The power electronics of an underwater vehicle hang from its stern closure and slide out with it. The closure's inner face is the datum, with two M3 threads 7 mm either side of centre and 28.5 below the hull's axis. Round it the room has a radius of 40.5 for the first 5 mm, then 44 as far as 19 mm from the face, then at least 47.3. A converter 58 wide, 37 high and 13 deep sits centred on the face. To be carried are a 70 x 92 mm board with M3 holes on 62 x 84, three speed controllers of 17 x 34 x 7 with M2.5 holes 26 apart, which shed 4 W together into the closure, and a leak probe 25 mm long that hangs down. Together they weigh about 0.15 kg, and shocks reach 5 g. A tunnel wall stands 135 mm ahead, and leads need room before it. Plan for 60 a year.

The tray has to carry heat as well as parts, so it is 2 mm aluminium sheet, cut by laser and bent once. 5052 takes the 2 mm inside radius without cracking.

Its top lies 19 mm below the axis, just under the converter. The board stands on top on 8 mm standoffs; the controllers lie flat underneath, side by side, with the probe behind them. The tray is 74 wide and ends 120 mm from the closure, which leaves 15 for the leads.

At full width its corners would need a radius of 42.5, too much for the last 5 mm. So it narrows to a 42 mm neck, whose flange reaches 34 below the axis and just clears the 40.5.

At 5 g, tray and load press with about 10 N, 69 mm from the bend: 25 MPa in the neck. The 4 W raise the controllers some 23 K above the closure.

CAD program (build123d, mm):

```python
"""Stern tray. y runs aft, and the closure's inner face is at y = 336. The solid's z = 0 is the tray's underside, 21 below the hull's axis; the heights among the constants count from that axis."""

from math import radians, tan
from build123d import *

HULL_L = 335
CLEAR = {2: 2.4, 2.5: 2.9, 3: 3.4, 4: 4.5, 5: 5.5}  # ISO 273 clearance holes
STERN_FLOOR = -1
TRAY_T = 2
TRAY_TOP = -19
STANDOFF_D = 4.2
TRAY_CORNER = 3
STERN_TRAY_W, STERN_TRAY_FRONT, STERN_TRAY_NECK_W, STERN_TRAY_NECK_Y = 74, 216, 42, 323
STERN_TRAY_BEND_R, STERN_TRAY_FLANGE_END, STERN_SCREW_X, STERN_SCREW_Z = 2, -34, 7, -28.5
STERN_FACE = HULL_L - STERN_FLOOR
POWER_BOARD = (70, 92)
POWER_Y = 264
BOARD_INSET = 4
ESC_Y = 247
ESC_XS = (20, 0, -20)
ESC_HOLES = 26
PROBE_YS = (112, 313)


def outline(points, plane=Plane.XY):
    with BuildSketch(plane) as sketch:
        with BuildLine():
            for a, b in zip(points, points[1:] + [points[0][:2]]):
                if len(b) > 2:
                    RadiusArc(a[:2], b[:2], -b[2])
                elif a[:2] != b:
                    Line(a[:2], b)
        make_face()
    return sketch.sketch


def bore(start, way, d, depth, point=False):
    """A hole's room, with the cone of a 140 degree drill if point."""
    tip = d / 2 * tan(radians(20)) if point else 0
    side = Vector(way).cross(Vector(0.3, 0.5, 0.8))
    face = outline([(0, 0), (d / 2, 0), (d / 2, depth), (0, depth + tip)], Plane(origin=start, x_dir=side, z_dir=side.cross(Vector(way))))
    return Solid.revolve(face.face(), 360, Axis(start, way))


def corners(board):
    return [(sx * (board[0] / 2 - BOARD_INSET), sy * (board[1] / 2 - BOARD_INSET)) for sx in (-1, 1) for sy in (-1, 1)]


FORE = Vector(0, -1, 0)
SIDES = (1, -1)
STERN_TRAY_SCREWS = [(side * STERN_SCREW_X, STERN_SCREW_Z) for side in SIDES]
POWER_POSTS = [(x, POWER_Y + y) for x, y in corners(POWER_BOARD)]
ESC_SCREWS = [(x, ESC_Y + side * ESC_HOLES / 2) for x in ESC_XS for side in SIDES]
STERN_TRAY_HOLES = [(*p, STANDOFF_D) for p in POWER_POSTS] + [(*p, CLEAR[2.5]) for p in ESC_SCREWS + [(0, PROBE_YS[1])]]
STERN_TRAY_BEND_Y = STERN_FACE - TRAY_T - STERN_TRAY_BEND_R


def stern_tray_outline(end):
    half = [(STERN_TRAY_W / 2, STERN_TRAY_FRONT), (STERN_TRAY_W / 2, STERN_TRAY_NECK_Y - 10), (STERN_TRAY_NECK_W / 2, STERN_TRAY_NECK_Y + 3), (STERN_TRAY_NECK_W / 2, end)]
    with BuildSketch() as sketch:
        add(outline(half + [(-x, y) for x, y in half[::-1]]))
        fillet(sketch.vertices().filter_by(lambda v: v.Y < end - 0.1), TRAY_CORNER)
    return sketch.sketch


inner, outer, under = STERN_TRAY_BEND_R, STERN_TRAY_BEND_R + TRAY_T, TRAY_TOP - TRAY_T
flange = [(STERN_TRAY_BEND_Y, TRAY_T), (STERN_FACE, -inner, -outer), (STERN_FACE, STERN_TRAY_FLANGE_END - under), (STERN_FACE - TRAY_T, STERN_TRAY_FLANGE_END - under),
          (STERN_FACE - TRAY_T, -inner), (STERN_TRAY_BEND_Y, 0, inner)]
with BuildPart() as tray:
    extrude(stern_tray_outline(STERN_TRAY_BEND_Y), amount=TRAY_T)
    extrude(outline(flange, Plane.YZ), amount=STERN_TRAY_NECK_W / 2, both=True)
    for x, y, d in STERN_TRAY_HOLES:
        with Locations((x, y, TRAY_T)):
            Hole(d / 2)
    for x, z in STERN_TRAY_SCREWS:
        add(bore((x, STERN_FACE, z - under), FORE, CLEAR[3], TRAY_T), mode=Mode.SUBTRACT)

result = tray.part
```
